Two joints of a surgical robot's arm meet in a block full of brakes and cables. It needs a housing that closes its back, flanks and underside and comes off rearwards with the arm in place.

Datum: upright swivel axis; x forward, depths below the block's top.
- Top plate: flanks at ±67 mm, back end at x -60.5; M4 threads in each flank at x 18, depth 10.
- Side plates: outer faces at ±67 mm; M4 threads at x 15, depths 85, 98 and 183.
- Front wall: 140 mm wide, its lower end a half round of 70 mm radius about depth 190. Its rear face is at x 44, but at x 50 above depth 27.5.
- A 7 mm cable runs down inside at x -56.
- The link above passes 9 mm over the block.
- Wiped with disinfectant; four a year; print limit 350 mm.

The front wall already gives the outline, so the cover carries the same section rearwards: 140 mm wide, flat flanks and a half-round belly of 70 mm radius. It becomes a tub, open at the top and front, that slides on from behind.

At 114 x 140 x 260 mm it fits the printer, and four a year pay for no mould, so it is PA12, sanded and painted. With 3 mm walls the inside is 134 mm wide and rests on the top plate and side plates, which keep the thin flanks from drumming. The back wall's inner face is at x -61, which clears the cable by 1.5 mm.

The front edge is stepped to follow the wall, with 0.4 mm of gap so that paint doesn't jam it. Back edges are rounded to 12 mm for drapes and wiping. Four 4.5 mm holes in each flank meet the M4 threads; with those eight screws out, the cover draws straight back.

CAD program (CadQuery, mm):

```python
"""Wrist cover."""

import cadquery as cq

COVER_WALL = 3
DECK_T = 27
BLOCK_BACK, BLOCK_FRONT, BLOCK_W, BLOCK_FACE_T, ROLL_Z = -64, 56, 140, 6, -190
WING_FRONT = 44
BLOCK_COVER_SCREWS = [(18, -10), (15, -85), (15, -98), (15, -183)]
CLEAR = {1.6: 1.8, 2: 2.4, 3: 3.4, 4: 4.5, 5: 5.5, 6: 6.6, 8: 9, 10: 11, 12: 13.5}


def block(inset=0):
    r = BLOCK_W / 2 - inset
    back, front = BLOCK_BACK + inset, BLOCK_FRONT - BLOCK_FACE_T - 0.4
    return (
        cq.Workplane("YZ", origin=(back, 0, 0))
        .moveTo(-r, inset)
        .lineTo(-r, ROLL_Z)
        .threePointArc((0, ROLL_Z - r), (r, ROLL_Z))
        .lineTo(r, inset)
        .close()
        .extrude(front - back)
        .faces("<X")
        .edges("not >Z")
        .fillet(12 - inset)
    )


cover = block().cut(block(COVER_WALL))

front_cut = cq.Workplane("XY").box(
    BLOCK_FRONT - WING_FRONT + 0.4, 2 * BLOCK_W, -2 * ROLL_Z - DECK_T, centered=(False, True, False)
).translate((WING_FRONT - 0.4, 0, 2 * ROLL_Z))
cover = cover.cut(front_cut)

screws = (
    cq.Workplane("XZ", origin=(0, BLOCK_W / 2, 0))
    .pushPoints(BLOCK_COVER_SCREWS)
    .circle(CLEAR[4] / 2)
    .extrude(BLOCK_W)
)
cover = cover.cut(screws)

result = cover
```
